A multirotor's arms are square aluminium tubes, 14 x 14 mm with 1 mm walls. M3 bolts pass right through them at the hub and at the motors. Tightening such a bolt would squeeze the thin tube flat, so something inside must carry the bolt's pull.

Measured up from the tube's lower outer face:
- inner floor at 1 mm, with a 3.2 mm hole for the bolt
- upper outer face at 14 mm, against which a flat plate is clamped
- the upper wall may be opened to at most 7 mm diameter round each bolt

Requirements:
- carry 1,000 N of bolt pull
- leave the clamped plate seated on the tube itself
- stay in place when the bolt is out
- dry outdoor use with vibration
- 2,400 a year

The pull has to travel from the upper plate to the tube's floor without crushing the side walls, so the piece is a plain sleeve round the bolt. It drops in through a 6.1 mm hole in the upper wall, stands bare on the floor and is bonded in that hole, since glue under it would lift it.

From floor to upper face is 13 mm on a tube that is true to size. The sleeve for it is 12.95 mm long, so the plate seats on the tube first and the sleeve takes the load after 0.05 mm of squeeze. A longer one would hold the plate off the tube. An extruded tube of this size can be 0.1 to 0.2 mm off its nominal height, which is more than that gap, so a fixed 12.95 mm could hold the plate 0.15 mm off a low tube, or let a high one be squeezed by 0.25 mm. The length therefore follows the tube. Before sleeves are made, measure each batch of tube from floor to upper face, and turn them 0.05 mm shorter than the lowest reading, within 0.02 mm. Sort a batch that spreads by more than 0.05 mm into groups that don't, each with its own length of sleeve; no tube is then squeezed by more than 0.05 + 0.02 + 0.05 = 0.12 mm. The model below takes the lowest reading as `FLOOR_TO_TOP`, which stands at the nominal 13 mm until a batch is measured. It leaves out the tube with its 6.1 mm hole.

The outside is 6 mm, so its 6.1 mm hole stays within the 7 mm allowed, and the 3.3 mm bore passes an M3 bolt freely. With 0.3 mm edge breaks, each end face has about 11 mm², so 1,000 N gives 91 MPa. That is well below the yield of 6061-T6. It is turned from bar, which holds the length and squares both ends.

The model, in CadQuery:

```python
"""Crush sleeve. z = 0 is its lower end, on the tube's inner floor, 1 mm above the tube's lower outer face."""

import cadquery as cq

ARM = 14
ARM_WALL = 1
FLOOR_TO_TOP = ARM - ARM_WALL  # nominal; put the lowest reading of the measured tubes here
CRUSH_D, CRUSH_L, CRUSH_BORE = 6, FLOOR_TO_TOP - 0.05, 3.3  # carries a through bolt's pull; it stands on the tube's floor, bonded in a hole of the top wall

result = (
    cq.Workplane("XY")
    .circle(CRUSH_D / 2)
    .circle(CRUSH_BORE / 2)
    .extrude(CRUSH_L)
    .faces("<Z or >Z")
    .edges()
    .chamfer(0.3)
)
```
